A red ring runs round the top of a robot's base in several lengths. This one covers the right front corner, seen from the front. Heights are from the floor, distances from the robot's centre.

- It is bonded to the outside of a painted ABS skirt, a rounded square 253 mm to the side and 258 mm to the front. The skirt's top edge is at 195 mm.
- The front length of the ring, 2.5 mm thick, sits higher. Its end slants from 56 mm out at 186 mm up to 64 mm out at 199 mm up.
- The next length starts on the flank, 0.3 mm behind the centre.
- On the flank a raised cover, also 2.5 mm thick, ends at 181.4 mm.
- Two 3 mm holes in the skirt, centred 184.3 mm up, must be hidden.
- 200 a year; the printer takes 400 mm.

Its lower edge has little choice: above the cover at 181.4 mm, yet below the holes, which begin at 182.8 mm. I put it at 182. The upper edge ends level with the skirt at 195, so the band is 13 mm high, as on the front length.

The front end has to meet a neighbour that sits 4 mm higher. There both edges climb those 4 mm over 12 mm, and the end slants with the neighbour's, leaving a gap of 0.6 mm measured level, or 0.5 mm square to the slant. On the flank the gap is 0.6 mm.

The piece is 2.5 mm thick, flush with its neighbours, and its back follows the skirt with 0.15 mm for adhesive. It turns the corner in one length of about 200 × 250 mm, which fits the printer. I sinter it in PA12, fill it and paint it red. The back is masked, so that the adhesive holds on nylon and not on paint. The skirt is painted too, so it must be masked, or sanded to bare ABS, under the band to 1 mm inside its edges. Otherwise the joint is only as strong as the skirt's paint.

The model, in CadQuery:

```python
"""Right front trim."""

import math
import cadquery as cq

BOND = 0.15
SEAM_GAP = 0.6
DRAFT = 0.035
SKIRT_Z, SKIRT_TOP, BASE_HALF, BASE_DEPTH = 35, 195, 253, 258
BASE_FULLNESS, TUCK_LOW, TUCK_HIGH = 2.55, 5, 3.5
TRIM_Z, TRIM_T, TRIM_RISE, TRIM_MIDDLE = 182, 2.5, 4, (56, 64)  # the ring is in five lengths that fit the printer


def plan(u, half, depth, fullness):
    """Half a rounded square that leans in from the seam by the draft; u runs from 0 at +x to pi at -x."""
    c, s = math.cos(u), math.sin(u)
    r = (abs(c) ** fullness + abs(s) ** fullness) ** (-1 / fullness)
    return (half - DRAFT * depth * r * s) * r * c, depth * r * s


def base(u, v):
    """The base's skin, tucked in at both edges."""
    tuck = TUCK_LOW * (1 - v) ** 4 + TUCK_HIGH * v**6
    x, depth = plan(u, BASE_HALF - tuck, BASE_DEPTH - tuck, BASE_FULLNESS)
    return cq.Vector(x, -depth, SKIRT_Z + (SKIRT_TOP - SKIRT_Z) * v)


def under(inset, u, v):
    """The point that lies inset under the skin."""
    h = 1e-4
    normal = (base(u, v + h) - base(u, v - h)).cross(base(u + h, v) - base(u - h, v)).normalized()
    return base(u, v) - normal * inset


def body(inset):
    """All within inset under the front half of the skin; it runs on past the seam and the trimmed edges."""
    past = 15 + inset / 2
    levels = [k / 10 for k in range(-1, 12)]
    levels[0] -= inset / 500
    levels[-1] += inset / 500
    sections = []
    for v in levels:
        points = [under(inset, math.pi * k / 40, v) for k in range(41)]
        first, second = points[:2]
        rise = (first.z - second.z) * past / abs(first.y - second.y)
        start = cq.Vector(first.x + DRAFT * past, past, first.z + rise)
        points = [start, *points, cq.Vector(-start.x, start.y, start.z)]
        if v in (levels[0], levels[-1]):
            points = [cq.Vector(p.x, p.y, first.z) for p in points]
        spline = cq.Edge.makeSpline(points, parameters=list(range(len(points))))
        sections.append(cq.Wire.assembleEdges([spline, cq.Edge.makeLine(points[-1], points[0])]))
    return cq.Workplane(obj=cq.Solid.makeLoft(sections))


low, high = (x + SEAM_GAP for x in TRIM_MIDDLE)
outline = [
    (low, TRIM_Z + TRIM_RISE),
    (low + 12, TRIM_Z),
    (280, TRIM_Z),
    (280, SKIRT_TOP),
    (high + 12, SKIRT_TOP),
    (high, SKIRT_TOP + TRIM_RISE),
]

result = (
    cq.Workplane("XZ", origin=(0, -SEAM_GAP / 2, 0))
    .polyline(outline)
    .close()
    .extrude(280)
    .intersect(body(-TRIM_T - BOND))
    .cut(body(-BOND))
)
```
